A drone's propeller has two blades that swing back for transport. The hub carries them on the motor; 1,200 are needed a year.

Datum: the motor's seat and axis, x along the hub.

- The seat is 44 mm across. A 13.94 mm shaft head stands 2 mm out of it.
- Two M4 threads in the seat, at x = ±13, take screws from above.
- Each blade pivots at x = ±31 on an M5 bolt in an 11.2 mm spacer sleeve. Its root is 24 mm wide and 9 mm thick, with a 1 mm washer above and below.
- A flat strap over the blades takes the bolts' heads and must be held at the sleeves' height.
- Folded, both blades point the same way. Each must stop when its tip leans in 2.5° from square to the hub.
- At 4,000 rpm each blade pulls outward with about 1.8 kN. The motor's torque peaks at 5 N m.

The blade pull is high for such a small part, and the M5 threads must hold in the hub itself, so I mill it from 7075-T6.

The base is a round-ended bar, 82 × 20 × 7 mm. Its middle rises as a block 11.2 mm high, level with the sleeves, so the strap lies flat and the sleeves can be clamped solid while the blades stay free.

The block is 37.1 mm long. That length puts its corners against the blade roots at 2.5° of lean, so the hub stops the folded blades without extra parts.

A 14 mm bore centres the hub on the shaft's head. The weakest section is at a blade bolt's thread, (20 − 5) × 7 = 105 mm². Even with the whole 1.8 kN of a blade, that is 17 MPa of tension. The blade pulls at its mid-height, 12.5 mm above the seat and so 9 mm above the middle of the base. With no help from the strap, that adds 1,800 × 9 / (15 × 7² / 6) = 132 MPa of bending. The sum, 149 MPa, is under a third of the alloy's yield strength of about 500 MPa. Two 4.5 mm holes pass the M4 screws.

The model, in CadQuery:

```python
"""Propeller hub."""

import math
import cadquery as cq

LEAD_IN = 0.5
CLEAR = {3: 3.4, 4: 4.5, 5: 5.5, 6: 6.6}
SHAFT_HEAD_D = 14
HUB_LENGTH = 82
HUB_WIDTH = 20
HUB_THICK = 7
HUB_SCREW = 13
BLADE_PIVOT = 31
ROOT_WIDTH = 24
ROOT_THICK = 9
BLADE_TOE = 2.5
ROOT_PLAY = 0.2
BLADE_WASHER = 1
HUB_GAP = ROOT_THICK + 2 * BLADE_WASHER + ROOT_PLAY


def cos(angle):
    return math.cos(math.radians(angle))


def tan(angle):
    return math.tan(math.radians(angle))


HUB_PILLAR = BLADE_PIVOT - ROOT_WIDTH / 2 / cos(BLADE_TOE) - HUB_WIDTH / 2 * tan(BLADE_TOE)  # its corners stop the folded blades

pillar = (
    cq.Workplane("XY", origin=(0, 0, HUB_THICK))
    .box(2 * HUB_PILLAR, HUB_WIDTH, HUB_GAP, centered=(True, True, False))
)

hub = (
    cq.Workplane("XY")
    .slot2D(HUB_LENGTH, HUB_WIDTH)
    .extrude(HUB_THICK)
    .union(pillar)
    .faces(">Z").workplane(origin=(0, 0, 0))
    .hole(SHAFT_HEAD_D)
    # The lead-in of the shaft bore
    .faces("<Z").edges(cq.selectors.RadiusNthSelector(0))
    .chamfer(LEAD_IN)
    .faces(">Z").workplane(origin=(0, 0, 0))
    .pushPoints([(HUB_SCREW, 0), (-HUB_SCREW, 0)])
    .hole(CLEAR[4])
    .faces(">Z").workplane(origin=(0, 0, 0))
    .pushPoints([(BLADE_PIVOT, 0), (-BLADE_PIVOT, 0)])
    .hole(5)
)

result = hub
```
